A rescue robot's zoom camera and small sensors ride on a platform that pans 90 degrees each way. Five platforms a year.

Datum: pan axis; x across, y backward; mm.

- Below: a 48 mm hub with four M3 threads on a 17 mm radius at 45 degrees.
- Above: zoom camera, 49 x 72 with a flat base 39 wide, covering the hub; M3 threads at (±15, ±27).
- Four 6 mm posts to a roof, M3: (±44, ±24).
- Sensor block, 22 x 7 foot, M3: (29.5, -31.5), (43.5, -31.5).
- Microphone, M3: (-38.5, -31), (-29.5, -31).
- A bundle of six leads comes up beside the camera, near (35, 2); their plugs are up to 12 mm wide.
- Nothing at this height may pass 65 mm from the axis.
- Load: 0.5 kg of extra sensors besides the camera; 0.75 N m pan torque.

The camera covers the hub's screws, so those four are countersunk flush and go in first. Everything else is fixed from below through 3.4 mm holes. The camera's own screws lie 31 mm from the axis, and their heads clear the 24 mm radius of the hub.

The deck is a plain 96 x 70 mm plate, milled from 5 mm 6061-T6. Its corners reach 59 mm from the axis, inside the 65 mm limit, and the posts stand near them. The loads are small. The 5 mm thickness leaves over 3 mm of metal under the 1.7 mm countersinks.

A 16 x 32 mm window beside the camera passes the leads with their 12 mm plugs still on. Its 5 mm corner radii suit an edging strip and an ordinary cutter.

CAD program (CadQuery, mm):

```python
"""Camera deck."""

import cadquery as cq

BOTH = (-1, 1)
CLEAR = {1.6: 1.8, 2: 2.4, 2.5: 2.9, 3: 3.4, 4: 4.5, 5: 5.5, 6: 6.6}  # ISO 273 medium
CORNERS = [(sx, sy) for sx in BOTH for sy in BOTH]  # right front, right rear, left front, left rear
PAN_BOLT_R = 17
DECK_T = 5
DECK_W = 96
DECK_D = 70
POST_AT = (44, 24)
DECK_WINDOW = (16, 32)
DECK_WINDOW_AT = (35, 2)
WAY_R = 5
CAMERA_SCREWS = [(sx * 15, sy * 27) for sx, sy in CORNERS]
THERMO_X = 36.5
THERMO_T = 7
THERMO_SCREW = 7
MIC_AT, MIC_SCREW = (-34, -31), 4.5


def square_of(a, b):
    return [(sx * a, sy * b) for sx, sy in CORNERS]


def countersunk(wp, m):
    """For ISO 10642 heads."""
    return wp.cskHole(CLEAR[m], 2.24 * m, 90)


def window(at, size, r):
    return cq.Workplane("XY").center(*at).rect(*size).extrude(DECK_T).edges("|Z").fillet(r)


THERMO_Y = (THERMO_T - DECK_D) / 2
THERMO_SCREWS = [(THERMO_X + s * THERMO_SCREW, THERMO_Y) for s in BOTH]
MIC_SCREWS = [(MIC_AT[0] + s * MIC_SCREW, MIC_AT[1]) for s in BOTH]

deck = window((0, 0), (DECK_W, DECK_D), 1)
deck = countersunk(
    deck.faces(">Z").workplane(origin=(0, 0, DECK_T)).polarArray(PAN_BOLT_R, 45, 360, 4), 3
)
deck = (
    deck.faces(">Z")
    .workplane(origin=(0, 0, DECK_T))
    .pushPoints(square_of(*POST_AT) + CAMERA_SCREWS + THERMO_SCREWS + MIC_SCREWS)
    .hole(CLEAR[3])
    .cut(window(DECK_WINDOW_AT, DECK_WINDOW, WAY_R))
)

result = deck
```
